Where a robot's harness ends at the elbow, its loose leads pass under the edge of a motor hood. They must be held there, side by side, so that the arm's movement doesn't drag them over the sheet.

- There are nine lines: one of 12 mm, three power leads and an air hose of 8 mm, and four signal leads of 6 mm.
- The lines come with their plugs already fitted, so nothing can be threaded over their ends.
- They rest on a flat painted pad. A sheet saddle, 64 mm wide and 21 mm high inside and 24 mm long, is screwed down over them.
- Each line must be gripped without being crushed, and must not touch the saddle.
- Grease and dust are present, and the arm moves all day.
- One a robot, 1,500 a year.

A rubber block fills the saddle and gives each line a hole of its own. It is 64 mm wide and 22 mm high, so the saddle squeezes it by 1 mm. Each hole is 0.4 mm smaller than its line, for a light grip.

The four 8 mm lines lie in a lower row and the four 6 mm leads above them, 11 mm apart. The 12 mm lead has one end to itself. At least 2 mm of rubber remains between neighbouring holes.

Because the plugs are already on, every hole has a 2 mm slit. The upper row opens to the top; the lower row and the thick lead open to the underside. The lines are pressed in from both faces, and pad and saddle then close the slits.

The section is the same all along, so NBR, which stands grease, is extruded and cut to 34 mm. It stands 5 mm out of the saddle at each end, and a lead that bends there leans on rubber.

CAD program (build123d, mm):

```python
"""Lead comb."""

from build123d import *

CLAMP_WIDE = 64
LINER_SLIT = 2
LINER_SQUEEZE = 1
COMB_HIGH = 21
COMB_LENGTH = 34
COMB_GRIP = 0.4
COMB = {**{lead: (y, 6, 8) for lead, y in zip(("J4 power", "J5 power", "J6 power", "air"), range(-24, 10, 11))}, "J3 power": (22, 10.5, 12),
        **{f"{axis} feedback": (y, 15, 6) for axis, y in zip(("J4", "J5", "J6", "J3"), range(-24, 10, 11))}}  # across, up, diameter


def outline(*corners):
    """A polygon; a third figure rounds its corner."""
    with BuildSketch() as sketch:
        clockwise = sum(a[0] * b[1] - a[1] * b[0] for a, b in zip(corners, (*corners[1:], corners[0]))) < 0
        Polygon(*[c[:2] for c in corners[::-1 if clockwise else 1]], align=None)
        for x, y, radius in (c for c in corners if len(c) > 2 and c[2]):
            fillet(sketch.vertices().sort_by_distance((x, y, 0))[0], radius)
    return sketch.face()


def four_corners(a0, b0, a1, b1, radius=0):
    return [(a0, b0, radius), (a1, b0, radius), (a1, b1, radius), (a0, b1, radius)]


def oblong(*sizes):
    return outline(*four_corners(*sizes))


with BuildPart() as comb:
    with BuildSketch(Plane.YZ):
        add(oblong(-CLAMP_WIDE / 2, 0, CLAMP_WIDE / 2, COMB_HIGH + LINER_SQUEEZE, 3))
        for y, z, d in COMB.values():
            with Locations((y, z)):
                Circle((d - COMB_GRIP) / 2, mode=Mode.SUBTRACT)
                Rectangle(LINER_SLIT, COMB_HIGH, align=(Align.CENTER, Align.MIN if z > COMB_HIGH / 2 else Align.MAX), mode=Mode.SUBTRACT)
    extrude(amount=COMB_LENGTH / 2, both=True)

result = comb.part
```
